- A thumb presses this part to fire a hand-held tester.
- Datum: the upper rim of the cap in which it slides; the axis is vertical.
- Cap: 8 mm bore with a floor 3 mm below the rim. A 5 mm well continues below the floor.
- At rest the lower face is 1.5 mm below the rim; the floor stops it after 1.5 mm of travel.
- A spring of 4.6 mm outside diameter pushes up on the lower face with 2.1 to 4 N.
- Rod: a 2.02 mm peg, 3.3 mm long, enters from below. It stands on a 2.45 mm step that must seat against the lower face.
- Worst push: 100 N.
- It must stay proud of the rim when pressed, and may stand up to 4.5 mm above it at rest, where the tester's height of 88 mm ends.
- Sweaty hands, dry workshop.
- 1,200 a year.

Sweat and constant rubbing call for stainless steel. Grade 303 turns well, and polishing makes it pleasant under the thumb.

The diameter is 7.95 mm, which slides in the 8 mm bore. The flat lower face does three jobs: it takes the spring, seats on the rod's step and lands on the cap's floor. Under 100 N the landing ring, between the 5 mm well and the edge chamfer, carries about 4 MPa, so the rod is not crushed.

At 6 mm long, the button stands 4.5 mm above the rim at rest and 3 mm when pressed, so the thumb can always complete the stroke. A 0.6 mm radius rounds the top edge.

The rod is held by a press fit alone. The hole is 2 mm in diameter against a 2.02 mm peg, and 4.3 mm deep. That is 1 mm more than the peg, so the step seats before the peg can bottom.

CAD program (FreeCAD, mm):

```python
"""Button. z = 0 is its lower face, 1.5 mm below the cap's rim at rest; z points up."""

import math

import FreeCAD as App
import Part
from FreeCAD import Vector

BREAK = 0.3  # usual edge break
PLAY = 0.05
BUTTON_D = 8
HEAD_CHAMFER = 0.6
BUTTON_L = 6
PEG_D = 2
PEG_L = 3.3


def rims(piece, *circles):
    """The round edges at (diameter, z)."""
    edges = [e for e in piece.Edges if isinstance(e.Curve, Part.Circle)]
    return [e for e in edges for d, z in circles if abs(2 * e.Curve.Radius - d) + abs(e.Curve.Center.z - z) < 0.001]


def point(d):
    """The height of a 118 degree drill point."""
    return d / 2 * math.tan(math.radians(31))


d, hole = BUTTON_D - PLAY, PEG_L + 1
button = Part.makeCylinder(d / 2, BUTTON_L)
button = button.makeFillet(HEAD_CHAMFER, rims(button, (d, BUTTON_L)))
button = button.makeChamfer(BREAK / 2, rims(button, (d, 0)))

drill = Part.makeCylinder(PEG_D / 2, hole)
drill = drill.fuse(Part.makeCone(PEG_D / 2, 0, point(PEG_D), Vector(0, 0, hole)))
button = button.cut(drill).removeSplitter()

result = button
Part.show(result)
```
